- Joins the user's load to the nut and slides of a ball screw axis.
- Positions in mm from the carriage's middle (x), centre (y) and the base underside (z).
- Load: 25 kg on a face at z 47, four M5 screws at x ±12.5, y ±14.
- Nut: 28 x 45, axis at z 28.8, free to find the screw's line before it is clamped. Key 5 x 5 x 20 on the +y side, outer face at y 16. Grease hole on top at x 0.
- End pieces bolt on at x ±28.5 with M3 screws at y ±19.5, z 28.8. Their 27.6 diameter spigots enter round the nut's axis.
- Two plastic slides: top at z 24.6, outer side at y ±20.8, pegs 3 long at x ±12, y ±18.4, 2.74 across corners.
- Switch flag: M3 at x 0, z 38.65 and 30.65, either side.
- A snap-on cover, 47.3 wide inside, rests at z 44.9. Its hooks catch on the end faces below z 36.5.
- 1,500 a year.

Nearly everything here has the same section from end to end: bore, pads and slide seats. I extrude it in 6063-T6 with stock on those faces, saw it to length, and mill and bore them to size.

The bore is 28.4 mm, which gives the nut 0.2 mm all round to settle. It is open below, where the slides and rails need the space. A keyway runs through to y 16.3. Above the bore the wall is only 1.9 mm, so the load goes into two pads, 8 mm wide, whose M5 threads are 8 mm deep and lie outside the bore's crown.

The skirts beside the slides are 2.5 mm thick and take side load. Reamed 2.5 mm holes crush the corners of the slides' pegs and hold them without glue. A groove 1 mm deep across each end catches the cover's hooks. A 4.2 mm hole on top reaches the nut's grease hole. Width is 46.6 mm, inside the cover.

The part in CadQuery (millimetres):

```python
"""Carriage body."""

import cadquery as cq

AXIS_Z = 28.8
M3, M5 = 3, 5
PITCH = {M3: 0.5, M5: 0.8}
RUN_OUT = 1.3  # a tap drill goes so far past the thread
NUT_D = 28
KEY_W = 5
KEYWAY_Y = 16.3
PAD_Z, PAD_L, PAD_W = 47, 57, 8
LOAD_HOLES, LOAD_TAP = (25, 28), 8
FLAG_ZS, FLAG_TAP = (PAD_Z - 8.35, PAD_Z - 8.35 - 8), 6
COVER_TOP = 46.5
COVER_WALL = 1.6
BODY_W, BODY_BOTTOM, BODY_TOP = 46.6, 20, COVER_TOP - COVER_WALL
NUT_BORE = NUT_D + 0.4  # the nut finds the screw's line before it is clamped
GREASE_HOLE = 4.2  # over the nut's own
CATCH_Z, CATCH_H, CATCH_DEPTH = 36.5, 2.5, 1  # groove for the cover's hooks
SEAT_Y = 20.8
SEAT_Z = 24.6
PEG_D = 2.5
PEG_HOLE = 4.5
PEG_Y = 18.4
PEG_PITCH = 24
KEEPER_SCREW_Y = 19.5
KEEPER_TAP = 8
SIDES = (-1, 1)


def tapped(plane, points, size, depth):
    holes = cq.Workplane(plane).pushPoints(points).circle(size / 2).extrude(-depth)
    drill = (
        cq.Workplane(plane)
        .pushPoints(points)
        .circle((size - PITCH[size]) / 2)
        .extrude(-(depth + RUN_OUT))
    )
    return holes.union(drill)


body = (
    cq.Workplane("XY", origin=(0, 0, BODY_BOTTOM))
    .box(PAD_L, BODY_W, BODY_TOP - BODY_BOTTOM, centered=(True, True, False))
    .edges("|X and >Z")
    .fillet(1)
)
pads = (
    cq.Workplane("XY", origin=(0, 0, BODY_TOP))
    .rarray(1, LOAD_HOLES[1], 1, 2)
    .box(PAD_L, PAD_W, PAD_Z - BODY_TOP, centered=(True, True, False))
)
seat = cq.Workplane("XY").box(PAD_L, 2 * SEAT_Y, SEAT_Z, centered=(True, True, False))
bore = (
    cq.Workplane("YZ", origin=(0, 0, AXIS_Z))
    .circle(NUT_BORE / 2)
    .extrude(PAD_L / 2, both=True)
)
keyway = cq.Workplane("XY", origin=(0, KEYWAY_Y / 2, AXIS_Z)).box(PAD_L, KEYWAY_Y, KEY_W)
body = body.union(pads).cut(seat).cut(bore).cut(keyway)

load_points = [(i * LOAD_HOLES[0] / 2, j * LOAD_HOLES[1] / 2) for i in SIDES for j in SIDES]
body = body.cut(tapped(cq.Plane.XY(origin=(0, 0, PAD_Z)), load_points, M5, LOAD_TAP))

grease_hole = (
    cq.Workplane("XY", origin=(0, 0, AXIS_Z))
    .circle(GREASE_HOLE / 2)
    .extrude(PAD_Z - AXIS_Z)
)
peg_holes = (
    cq.Workplane("XY", origin=(0, 0, SEAT_Z))
    .rarray(PEG_PITCH, 2 * PEG_Y, 2, 2)
    .circle(PEG_D / 2)
    .extrude(PEG_HOLE)
)
body = body.cut(grease_hole).cut(peg_holes)

for side in SIDES:
    # local x points up on the flanks and on the ends
    flank = cq.Plane(origin=(0, side * BODY_W / 2, 0), xDir=(0, 0, 1), normal=(0, side, 0))
    end = cq.Plane(origin=(side * PAD_L / 2, 0, 0), xDir=(0, 0, 1), normal=(side, 0, 0))
    catch = cq.Workplane("XY", origin=(side * PAD_L / 2, 0, CATCH_Z - CATCH_H)).box(
        2 * CATCH_DEPTH, BODY_W, CATCH_H, centered=(True, True, False)
    )
    body = (
        body.cut(tapped(flank, [(z, 0) for z in FLAG_ZS], M3, FLAG_TAP))
        .cut(tapped(end, [(AXIS_Z, s * KEEPER_SCREW_Y) for s in SIDES], M3, KEEPER_TAP))
        .cut(catch)
    )

result = body
```
